The underside of a drone's motor mount needs a plate, 3,000 a year.

Take the motor axis as origin, with x along the arm. Two nylon clamps, 5 mm thick and 30 wide, stand on the plate at x = ±25 and hold the arm tube. Four M2.5 screws come down through them at (±25, ±12.5) and end in locknuts, 5 mm across flats, under this plate. The screws squeeze the clamps and also carry the motor's 30 N of thrust, so the nuts pull up on the plate.

Some customers strap a small speed controller here, with cable ties or narrow straps; it should get cooling air. This sits at the far end of the arm, so every gram counts. Carbon sheet is not available.

Each nut pulls right under a clamp, with only 30 / 4 = 7.5 N of thrust on top of the screw's own squeeze. The plate is pressed against the nylon and hardly bends, so 0.8 mm is enough. 7075-T6 resists the small nuts digging in. It is drilled and routed from sheet and anodised.

The outline is 62 × 31 mm with bowed ends: just enough to cover the clamps and leave metal round the screw holes, which are 2.7 mm.

Two slots along the arm, 28 × 3 mm and 11.5 mm either side of the middle, take ties or a strap round a controller. Between them, holes of 11, 7 and 11 mm let air reach it and save weight. Slots and holes all stay between the two clamps, so the clamps stand on full metal except at the screws.

The model, in CadQuery:

```python
"""Motor tray."""

import cadquery as cq

M25, M3 = 2.5, 3.0
CLEAR = {M25: 2.7, M3: 3.2}
STRAP_W = 3.0
MOTOR_SCREWS = (50.0, 25.0)
TRAY_T = 0.8
BOX_W = 31.0
BOX_END = 31.0
BOX_BOW = 3.0
BOX_CORNER_R = 2.0
TRAY_HOLES = ((-13.5, 11), (0, 7), (13.5, 11))  # x, diameter
TRAY_SLOT_Y, TRAY_SLOT_L = 11.5, 28.0
SIGNS = (1, -1)


def corners(length, width):
    return [(sx * length / 2, sy * width / 2) for sx in SIGNS for sy in SIGNS]


def both_sides(x, y):
    return sorted({(x, y), (x, -y)})


def box_plate(back, front, thickness):
    """A motor box's plate: straight sides, bowed ends and the four screw holes."""
    h = BOX_W / 2
    return (
        cq.Workplane("XY")
        .moveTo(front - BOX_BOW, -h)
        .threePointArc((front, 0), (front - BOX_BOW, h))
        .lineTo(BOX_BOW - back, h)
        .threePointArc((-back, 0), (BOX_BOW - back, -h))
        .close()
        .extrude(thickness)
        .edges("|Z")
        .fillet(BOX_CORNER_R)
        .pushPoints(corners(*MOTOR_SCREWS))
        .circle(CLEAR[M25] / 2)
        .cutBlind(thickness)
    )


plate = box_plate(BOX_END, BOX_END, TRAY_T)
for x, d in TRAY_HOLES:
    plate = plate.pushPoints([(x, 0)]).circle(d / 2).cutBlind(TRAY_T)
plate = (
    plate.pushPoints(both_sides(0, TRAY_SLOT_Y))
    .slot2D(TRAY_SLOT_L, STRAP_W)
    .cutBlind(TRAY_T)
)

result = plate
```
